- Two of these per machine tie a square arm to the carriage plate on which it lies, over the rear guide blocks.
- Datum: the foot of the arm's rear wall on the plate. The arm is 200 mm high; its wall is flat from 16 to 184 mm up.
- The plate is 24 mm thick and runs 120 mm back from the datum. A block's centre lies 45 mm back, directly below the piece.
- The block's screws sit 41 mm to each side of that line. An oil elbow stands on the line, 110 mm back.
- Load: 12 kN up or down from the block, and about twice that for a moment in an end stop.
- 80 a year.

The block works 45 mm behind the arm's wall, which makes 12 kN x 45 mm = 540 N m. A 150 mm wide strip of the 24 mm plate would take that at about 38 MPa and bend. A rib 12 mm thick and 180 mm high takes it at about 9 MPa, or twice that in an end stop, and keeps the block square to its rail.

The rib stands on the block's own centre line, between the screws, so keys still reach them. It is 90 mm long: past the block's centre, and 20 mm short of the oil elbow's axis. Its height ends on the flat of the arm's wall.

The outline slopes from 60 mm deep at the top to a 24 mm high toe. It is laser-cut from S235, with an 8 mm clip at the corner, welded in and painted.

The model, in OpenSCAD:

```openscad
// Carriage rib, drawn lying on its side: x runs back from the arm's wall, y up from the plate.

$fn = 96;

length = 90;
height = 180;
t = 12;
toe = 24;
top = 60;
clip = 8;

linear_extrude(t)
    polygon([[clip, 0], [length, 0], [length, toe], [top, height], [0, height], [0, clip]]);
```
